The sloping front of a soldering robot has a keypad whose sheet-metal panel shows oversize cutouts and the ends of five standoffs, all to be hidden by a facing. From the datum at the lower left, in mm: displays of 22.5 x 12 lie just under the panel's surface at (34.5, 39.5), (79.5, 39.5) and (113, 39.5); keys 10 square with 1.5 corners rise 1.3 above it at (42, 23.5), (42, 8.5) and (70 to 122 in steps of 13, 8.5); lamps shine at (27, 23.5), (27, 8.5) and (65 to 117.5 in steps of 17.5, 22); standoffs, 4.2 across, end at (12, 30), (56, 16), (57, 44), (91, 22) and (127, 22). The panel is flat from y = -5 to 56; the yearly need is 150.

The facing hides metal and frames what is read and pressed, so it can be a thin adhesive film. I cut it by laser from 0.5 mm PET, 133 x 55 mm: it covers the last standoff by about 4 mm and stays on the flat of the panel.

- Display windows are 21.5 x 11 mm, so the film overlaps each display's edge by 0.5 mm and hides the gap round it.
- Key windows are 10.6 mm square with 1.5 mm corners. That leaves 0.3 mm round each key, which can't then rub.
- Lamp holes are 2 mm.

At 0.5 mm the film leaves the keys 0.8 mm proud, enough to feel and press. No window cuts into a standoff's place, so all five are covered.

The part in FreeCAD (millimetres):

```python
"""Keypad film."""

import FreeCAD as App
import Part
from FreeCAD import Vector

FILM_L = 133
FILM_W = 55
FILM_T = 0.5
DISPLAYS, DISPLAY_L, DISPLAY_W = [(x, 39.5) for x in (34.5, 79.5, 113)], 22.5, 12
KEYS, KEY_W = [(42, 23.5), (42, 8.5)] + [(70 + 13 * k, 8.5) for k in range(5)], 10
LAMPS = [(27, 23.5), (27, 8.5)] + [(65 + 17.5 * k, 22) for k in range(4)]


def holes(points, d, depth):
    return [Part.makeCylinder(d / 2, depth, Vector(x, y, 0)) for x, y in points]


def slab(x0, x1, y0, y1, z0, z1, radius):
    """A block with round upright corners."""
    block = Part.makeBox(x1 - x0, y1 - y0, z1 - z0, Vector(x0, y0, z0))
    upright = [e for e in block.Edges if abs(e.Vertexes[0].Z - e.Vertexes[1].Z) > 1e-6]
    return block.makeFillet(radius, upright)


def windows(points, length, width, depth, radius=0.5):
    return [
        slab(x - length / 2, x + length / 2, y - width / 2, y + width / 2, 0, depth, radius)
        for x, y in points
    ]


film = slab(0, FILM_L, 0, FILM_W, 0, FILM_T, 1)
film = film.cut(windows(DISPLAYS, DISPLAY_L - 1, DISPLAY_W - 1, FILM_T))
film = film.cut(windows(KEYS, KEY_W + 0.6, KEY_W + 0.6, FILM_T, 1.5))
film = film.cut(holes(LAMPS, 2, FILM_T))

result = film
Part.show(result)
```
